- Closes the oil-filled gear case of a robot's wrist and holds the outer bearings of two gear shafts.
- Datum: the tilt axis on the case's joint face; x forward, z up, depth outward.
- Iron case rim: a taut outline round circles of radius 152 at (0, 0) and 88 at (−345, 0), 17 mm wide.
- M6 threads at (143.5, 0), (92, ±110), (−27, ±141), (−190, ±110.5), (−360, ±78), (−424.5, 0).
- 8 mm dowels at (40, 138) and (−275, −94.5), standing out 10 mm.
- Bearing rings, 47 mm across, at (−156, 0) and (−273, 0), from depth 19.25 to 31.25; a 0.5 mm shim behind each.
- Gears reach depth 15; the widest, 204 mm across, turns about (−156, 0).
- Bearing load: about 11 kN sideways at peak.
- Oil is filled and drained here by M20 × 1.5 plugs.
- Hall at 5 to 45 °C; mass at the wrist costs payload. 1,000 yearly.

Mass here is carried at the arm's far end, so the cover is aluminium A356, sand-cast and milled from both sides. It is 40 mm deep with a 9 mm outer wall, and its room clears the gears by 16 mm in depth, and the widest one by 3 mm sideways.

Two bosses rise from the wall to the bearings and stop 5 mm short of the gears. The bearing seats, 11.75 mm deep, take the rings and their shims. Two smaller bosses hold the filler at (−363, 0) and the drain at (105, 0).

The dowels place the bearings. Aluminium outgrows iron by about 0.2 mm over their 390 mm spacing when 50 K warmer. So the hole near the gear shafts is round, and the far one is a slot with 0.5 mm of travel each way.

The ten screw heads are sunk until 9 mm of metal remains under them, which lets short M6 × 20 screws serve. The rim is 18 mm wide and flat for liquid sealant.

The part in FreeCAD (millimetres):

```python
"""Wrist gear cover. The origin is the wrist centre, on the tilt axis: x forward, z up; the joint face is at y = -175, and depth runs toward -y."""

import math
import FreeCAD as App
import Part
from FreeCAD import Vector

STOCK = 3  # on cast faces that are machined
LEAD = 1  # lead-in chamfer
SLOT_TRAVEL = 0.5  # of a dowel in its slot, each way: the places of the holes scatter, and an aluminium cover grows on its iron case
SHIM = 0.5  # nominal; picked from 0.1 to 1 to preload a pair of taper roller bearings
CLEARANCE = {6: 6.6}
Y = Vector(0, 1, 0)


def polar(r, angle, at=(0, 0)):
    return at[0] + r * math.cos(math.radians(angle)), at[1] + r * math.sin(math.radians(angle))


def mirrored(points):
    return [*points, *[(u, -v) for u, v in points if v]]


def spot(level, at=(0, 0)):
    return Vector(at[0], level, at[1])


def belt(circles, level, inset=0):
    """The taut outline round circles (x, z, r), which are listed anticlockwise."""
    pairs = list(zip(circles, circles[1:] + circles[:1]))
    leave = [math.degrees(math.atan2(b[1] - a[1], b[0] - a[0]) - math.acos((a[2] - b[2]) / math.dist(a[:2], b[:2]))) for a, b in pairs]
    edges = []
    for k, (a, b) in enumerate(pairs):
        wrap = (leave[k] - leave[k - 1]) % 360
        arc = [spot(level, polar(a[2] - inset, leave[k] - wrap * f, a)) for f in (1, 0.5, 0)]
        edges.append(Part.Arc(*arc).toShape())
        edges.append(Part.LineSegment(arc[2], spot(level, polar(b[2] - inset, leave[k], b))).toShape())
    return Part.Wire(edges)


def round_end(shape, level, r):
    """Rounds the edges of the end face on that level."""
    return shape.makeFillet(r, [e for e in shape.Edges if abs(e.CenterOfMass.y - level) < 0.001])


def rod(d, low, high, at=(0, 0)):
    return Part.makeCylinder(d / 2, high - low, spot(low, at), Y)


def boss(d, root, top, at=(0, 0)):
    """A drafted round boss, d across at its top."""
    return Part.makeCone(d / 2 + (top - root) / 20, d / 2, top - root, spot(root, at), Y)


# module, pinion, wheel, the way from the wheel to its pinion
TILT_STAGES = [(3, 18, 86, 180), (2, 17, 100, 180), (1.5, 21, 99, 180)]  # 132.5:1


def shaft_places(joint, stages):
    places = [joint]
    for module, pinion, wheel, toward in stages:
        places.append(polar(module * (pinion + wheel) / 2, toward, places[-1]))
    return places


COVER_DOWEL_HOLE = (8, 11)  # diameter, depth
GEAR_SIDE = [(0, 0, 152), (-345, 0, 88)]
GEAR_JOINT = -175
GEAR_COVER_TOP = -215
GEAR_RIM = 17
GEAR_COVER_SCREWS = mirrored([(143.5, 0), (92, 110), (-27, 141), (-190, 110.5), (-360, 78), (-424.5, 0)])
GEAR_DOWELS = [(40, 138), (-275, -94.5)]
TILT_SHAFTS = shaft_places((0, 0), TILT_STAGES)  # tilt axis, two countershafts, motor
COUNTER_OUTER = -206.25
WRIST_PORTS = [TILT_SHAFTS[3], (105, 0)]  # filler and drain


def screw_hole(at):
    return [
        rod(11.5, GEAR_COVER_TOP - 1, GEAR_JOINT - 9, at),
        rod(CLEARANCE[6], GEAR_COVER_TOP - 1, GEAR_JOINT + 4, at),
    ]


def countershaft_seat(at):
    """A round floor with its wall and lead-in."""
    d, top = 47, COUNTER_OUTER + 11.25
    return [
        rod(d, COUNTER_OUTER - SHIM, top - LEAD, at),
        Part.makeCone(d / 2, d / 2 + LEAD + 0.5, LEAD + 0.5, spot(top - LEAD, at), Y),
    ]


def dowel_drill(at):
    """The drilled hole that is then reamed or milled."""
    d, depth = COVER_DOWEL_HOLE
    core = (d - 0.25) / 2
    bottom = GEAR_JOINT - depth - 2
    point = core * math.tan(math.radians(20))
    return [
        rod(2 * core, bottom, GEAR_JOINT + 1, at),
        Part.makeCone(0, core, point, spot(bottom - point, at), Y),
    ]


def dowel_slot(at, toward):
    """A dowel hole, milled longer along the line to the other dowel."""
    d, depth = COVER_DOWEL_HOLE
    angle = math.degrees(math.atan2(toward[1] - at[1], toward[0] - at[0]))
    ends = [(*polar(way * SLOT_TRAVEL, angle, at), d / 2) for way in (-1, 1)]
    return Part.Face(belt(ends, GEAR_JOINT - depth)).extrude(Y * (depth + 1))


def oil_port(at):
    """M20 x 1.5 port for a DIN 908 plug, which goes in with thread sealant until its collar seats on the spot face."""
    seat = GEAR_COVER_TOP + 1
    return [rod(30, GEAR_COVER_TOP - 1, seat, at), rod(20, GEAR_COVER_TOP - 1, seat + 20, at)]


def wrist_gear_cover_body():
    low, high = GEAR_COVER_TOP, GEAR_JOINT + STOCK
    body = Part.makeLoft([belt(GEAR_SIDE, low, 1), belt(GEAR_SIDE, high)], True, True)
    return round_end(body, low, 8)


def wrist_gear_cover_room():
    low, high = GEAR_COVER_TOP + 9, GEAR_JOINT + STOCK + 1
    room = Part.Face(belt(GEAR_SIDE, low, GEAR_RIM + 1)).extrude(Y * (high - low))
    room = round_end(room, low, 6)
    return room.cut([boss(d, GEAR_COVER_TOP, COUNTER_OUTER + 11.25, at) for d, at in zip((68, 68, 40, 40), TILT_SHAFTS[1:3] + WRIST_PORTS)])


blank = wrist_gear_cover_body().cut(wrist_gear_cover_room())

# joint
part = blank.cut(Part.makeBox(1000, 50, 1000, Vector(-600, GEAR_JOINT, -500)))

cuts = []
for at in GEAR_COVER_SCREWS:
    cuts += screw_hole(at)
for at in TILT_SHAFTS[1:3]:
    cuts += countershaft_seat(at)
for at in GEAR_DOWELS:
    cuts += dowel_drill(at)
cuts.append(dowel_slot(*GEAR_DOWELS))
cuts.append(rod(COVER_DOWEL_HOLE[0], GEAR_JOINT - COVER_DOWEL_HOLE[1], GEAR_JOINT + 1, GEAR_DOWELS[1]))
for at in WRIST_PORTS:
    cuts += oil_port(at)

result = part.cut(cuts).removeSplitter()
Part.show(result)
```
